- Top panel of the folding lid half that carries a toggle switch on a see-through machine.
- Datum: middle of the lid half's free edge; x toward the hinge, y across.
- Toggle at x 14.5, y 0: threaded bush 4.8 across, standing 4.3 above the panel's underside. The switch body, 8 x 7.5, hangs below. A mechanical finger pushes the lever with about 3.5 N.
- Side skirts below, 3 thick, outer faces at y ±50: tabs 10 wide and 3 long at x 23.5 and 43.5, M2.5 screw from above at x 33.5.
- End skirt below, 3 thick, outer face at x 67: tabs at y ±10, screw at y 0.
- Screw axes lie 1.5 inside the outer faces.
- Skirts must be replaceable. 1,000 a year.

I cut this panel by laser from 3 mm clear acrylic, 67 x 100, so that it ends flush with the skirts.

With 3 mm of sheet, the bush stands out only 1.3 mm, which is little thread for a nut. The hole is therefore a plain 5.1, and the switch is held from below by a collar of hot-melt glue round its body. The bush has 0.15 mm of play all round in its hole, so the glue takes the sideways part of the finger's push first, and the bush stops the switch if the glue gives.

Three edges carry the same joint: two notches 10.4 wide and 3 deep for the skirt's tabs, and between them an open screw notch, 2.7 wide. A closed hole 1.5 from the edge would leave almost no wall. The fourth edge, at the free end, is plain.

The part in CadQuery (millimetres):

```python
"""Toggle top.

The origin is the middle of the panel's underside, 33.5 from the free edge, with x toward the hinge.
TOGGLE_X counts from the machine's middle, and is negative toward this half's hinge.
"""

import cadquery as cq

T = 3  # acrylic sheet
LENGTH = 135
WIDTH = 100
SPLIT = 1  # gap between the lid halves
HALF = (LENGTH - SPLIT) / 2  # length of a lid half
HALF_X = (LENGTH - HALF) / 2  # its middle
SCREW_HOLE = 2.7
PLAY = 0.2  # on each side of a tab
TAB, TAB_PITCH = 10, 20
SLOT_L = TAB + 2 * PLAY
SHAFT_X = -15
TOGGLE_X = SHAFT_X
TOGGLE_HOLE = 5.1


def edge(side, across, up):
    """The middle of one side of a rectangle that is centred on the origin."""
    x, y, turn = {"top": (0, up / 2, 0), "left": (-across / 2, 0, 90), "bottom": (0, -up / 2, 180), "right": (across / 2, 0, -90)}[side]
    return cq.Location((x, y, 0), (0, 0, turn))


def notches(width=SLOT_L, pitch=TAB_PITCH):
    """Room for two tabs, and between them an open notch for the screw."""
    tabs = cq.Workplane("XY").pushPoints([(-pitch / 2, -T / 2), (pitch / 2, -T / 2)]).rect(width, T).extrude(T)
    screw = cq.Workplane("XY").slot2D(T + SCREW_HOLE, SCREW_HOLE, 90).extrude(T)
    return tabs.union(screw)


def top_panel():
    """Seen from above, with the hinge end at +x."""
    panel = cq.Workplane("XY").rect(HALF, WIDTH).extrude(T)
    for side in ("top", "right", "bottom"):
        panel = panel.cut(notches().val().moved(edge(side, HALF, WIDTH)))
    return panel


top = (
    top_panel()
    .faces(">Z")
    .workplane(origin=(-TOGGLE_X - HALF_X, 0, T))
    .hole(TOGGLE_HOLE)
)

result = top
```
